Job: hold the hinged cover of an electrical box shut, and stay in the cover when undone. Take the top of the cover's plastic lug as datum. The lug is 3 mm thick with a 4.6 mm hole. A brass M3 insert, 0.5 mm in pitch and 5 mm long, has its top face 9.5 mm below the datum when the cover is shut. The retaining clip we stock is an E-clip for a 3.2 mm groove, 0.6 mm thick and 7 mm across.

The cover must close fully before the screw is turned, so allow 5 mm of lift. The lug must not be crushed by tightening. A 100 N pull on the handle puts about 103 N on the screw. Fitters carry flat screwdrivers. The box hangs in workshops, 20,000 a year.

Tightening force must bypass the plastic, so this is a shoulder screw. Its 4 mm shank is 9.5 mm long and seats on the insert just as the 7 mm head reaches the lug.

The thread end stands 4.5 mm beyond the shoulder. With 5 mm of lift the tip clears the insert by 0.5 mm, and the cover can shut first. The clip groove therefore starts 8 mm below the head: 3 mm of lug plus 5 mm of lift.

Under the shoulder a relief 0.8 mm long and 2.3 mm in diameter lets the thread run out and the shoulder seat flat. It is the weakest section: 103 N/4.15 mm² = 25 MPa, low for 304 stainless, which also resists rust.

The blank is cold headed and the head slotted 1 mm wide and 1.2 mm deep. Thread and grooves are then rolled.

The model, in CadQuery:

```python
"""Lock screw."""

import cadquery as cq

KEEPER_TOP = 60.5
LUG_Z = 67
LUG_TOP = 70
LOCK_HEAD, LOCK_SLOT, LOCK_D, LOCK_M, LOCK_THREAD = (7, 2.4), (1, 1.2), 4, 3, 4.5
LOCK_FLOAT, LOCK_RELIEF, E_CLIP = 5, (2.3, 0.8), (3.2, 7, 0.6)
LOCK_SHANK = LUG_TOP - KEEPER_TOP
E_CLIP_Z = LUG_Z - LOCK_FLOAT - E_CLIP[2]


def make_ring(bore, outside, z0, z1):
    return cq.Workplane("XY", origin=(0, 0, z0)).circle(outside / 2).circle(bore / 2).extrude(z1 - z0)


# Its shoulder seats on the insert, so that tightening does not crush the lug; an E-clip keeps it in the cover
groove = E_CLIP_Z - LUG_TOP
slot = (
    cq.Workplane("XY", origin=(0, 0, LOCK_HEAD[1]))
    .rect(LOCK_HEAD[0] + 1, LOCK_SLOT[0])
    .extrude(-LOCK_SLOT[1])
)
screw = (
    cq.Workplane("XY")
    .circle(LOCK_HEAD[0] / 2)
    .extrude(LOCK_HEAD[1])
    .faces(">Z")
    .edges()
    .chamfer(0.5)
    .faces("<Z")
    .workplane()
    .circle(LOCK_D / 2)
    .extrude(LOCK_SHANK)
    .faces("<Z")
    .workplane()
    .circle(LOCK_M / 2)
    .extrude(LOCK_THREAD)
    .cut(make_ring(E_CLIP[0], E_CLIP[1], groove, groove + E_CLIP[2] + 0.05))
    .cut(make_ring(LOCK_RELIEF[0], LOCK_D, -LOCK_SHANK - LOCK_RELIEF[1], -LOCK_SHANK))
    .cut(slot)
)

result = screw
```
